Two of these arms carry each sample tray in a promotional robot, reaching back from a pair of upright 30 mm square aluminium tubes. Take the upright's rear face as zero. The tray lies on top of the arm, is 3 mm thick, and has 5.5 mm holes 40 and 230 mm behind that face. A loaded tray weighs 50 N, centred 230 mm out, and all of it may come on one arm when the samples stand on one side. Visitors see the free end and reach round it, so it must not end in a sharp edge. A robot has two trays; 160 arms a year.

The arm is a cantilever welded to an aluminium upright, so it is aluminium too: 20 x 20 x 2 mm square tube in 6061-T6, sawn and drilled in a jig. The length is 270 mm, which leaves 40 mm behind the last hole for a push-in plug that closes the end.

At the weld, 50 N x 230 mm on 756 mm³ gives 15 MPa. The tube drops about 0.4 mm at the load.

A bolt right through the tube would squeeze its walls together. So each 5.5 mm hole in the top wall has a 13 mm hole opposite it, underneath. An M5 nut goes in through that, and only the top wall is clamped. The front pair of holes is the weakest section: 50 N x 190 mm on about 387 mm³ is 25 MPa, still low even for metal softened by welding.

CAD program (CadQuery, mm):

```python
"""Tray arm. It is drawn along z, with the upright's rear face at z = 0; +x is its underside."""

import cadquery as cq

ARM = 20
TUBE_WALL = 2
FRAME_X = 130
ARM_END = -140
ARM_SCREWS = (90, -100)
CLEAR = {3: 3.4, 4: 4.5, 5: 5.5, 6: 6.6}

ARM_L = FRAME_X - ARM_END
ARM_HOLES = [FRAME_X - x for x in ARM_SCREWS]
KEY_HOLE = 13  # lets a screw or nut into the tube, so that only one wall is clamped
size = ARM
length = ARM_L
holes = ARM_HOLES
d = CLEAR[5]

part = (
    cq.Workplane("XY")
    .rect(size, size)
    .extrude(length)
    .edges("|Z")
    .fillet(TUBE_WALL)
    .faces(">Z")
    .workplane()
    .rect(size - 2 * TUBE_WALL, size - 2 * TUBE_WALL)
    .cutThruAll()
    .copyWorkplane(cq.Workplane("YZ", origin=(size / 2, 0, 0)))
    .pushPoints([(0, z) for z in holes])
    .cboreHole(d, KEY_HOLE, size / 2)
)

result = part
```
